Design the cross member that holds the two top beams of a welded machine bed at their distance and carries the deck sheets between them. Each bed has eight, so 480 a year.

The datum is the bed's centreline and the level of the beams' undersides. The beams' inner faces are 438.7 mm apart. At six of the eight places uprights stand below them, with inner faces 559.4 mm apart. Your part goes under the beams and between the uprights.

Two deck sheets meet over its middle, lying at the datum level; at the bed's two ends a single sheet covers it. M4 screws hold them 15 mm either side of the joint, at the centreline and 190 mm left and right of it. The sheets' folded rims leave 80 mm free along the bed. At the front end the sheet also has a folded lip, 34.5 mm ahead of your part's middle; at the rear end the bed's legs stand 30.2 mm behind it.

Each sheet weighs about 5 kg; nobody stands on it. Each beam's load, up to 1,100 N, acts 20 mm inboard of its upright's middle and tries to roll the beam inward. Sparks and dust fall on the deck.

The tie works mainly against the beams' roll, 1,100 N x 20 mm = 22 N m at each end. A 60.3 mm square S235 tube with a 4 mm wall has a section modulus of about 15,100 mm³, so the stress is under 2 MPa. The load doesn't set the size. The deck does: the flat top must hold two rows of screws 30 mm apart, and the tube must fit in the 80 mm between the rims. At the front end it clears the lip by 4.3 mm, and at the rear end it lies against the legs.

At 559.4 mm it would be exactly as long as the space between the uprights and have no room to go in. So it is sawn 1 mm shorter, to 558.4 mm, which leaves 0.5 mm at each end. It still reaches 60 mm under each beam, which gives a good length of weld.

The 4 mm wall gives an M4 thread nearly six turns, so the deck screws go straight into it without nuts. The six holes are drilled from a template after welding. A 4.2 mm hole underneath vents the tube where uprights all but close its ends.

CAD program (build123d, mm):

```python
"""Deck tie. The origin is the middle of the tube: the brief's datum level is the top face, at z = 30.16, and x runs across the bed."""

from build123d import *

X, Y, Z = Vector(1, 0, 0), Vector(0, 1, 0), Vector(0, 0, 1)
SIDES = (1, -1)
TUBE_H = 60.325
WALL, TAPPED_WALL, TUBE_R, VENT = 3, 4, 6, 4.2
HALF = 340
END_GAP = 0.5  # room at each end, so that the tie goes in between the uprights
DECK_ROW = 15
DECK_SCREW_XS = (-190, 0, 190)


def at(point, way=Z, x=None):
    """A place whose z axis points along way."""
    return Location(Plane(point, x_dir=x or (Y if abs(way.X) > 0.5 else X), z_dir=way))


def bosses(d, points, way, length, mode=Mode.ADD):
    with Locations(*[at(p, way) for p in points]):
        Cylinder(d / 2, length, align=(Align.CENTER, Align.CENTER, Align.MIN), mode=mode)


def holes(d, points, way, depth):
    bosses(d, points, way, depth, Mode.SUBTRACT)


def tube(wide, high, way, start, end, wall=WALL):
    with BuildSketch(Plane(at(way * start, way)), mode=Mode.PRIVATE) as section:
        RectangleRounded(wide, high, TUBE_R)
        RectangleRounded(wide - 2 * wall, high - 2 * wall, TUBE_R - wall, mode=Mode.SUBTRACT)
    extrude(section.sketch, end - start)


def cross_tube(high, half, wall=WALL):
    with BuildPart() as member:
        tube(TUBE_H, high, X, -half, half, wall)
        holes(VENT, [(half / 2, 0, -high / 2)], Z, wall)  # weld vent
    return member.part


with BuildPart() as tie:
    add(cross_tube(TUBE_H, HALF - TUBE_H - END_GAP, TAPPED_WALL))
    holes(4, [(x, s * DECK_ROW, TUBE_H / 2) for x in DECK_SCREW_XS for s in SIDES], -Z, TAPPED_WALL)

result = tie.part
```
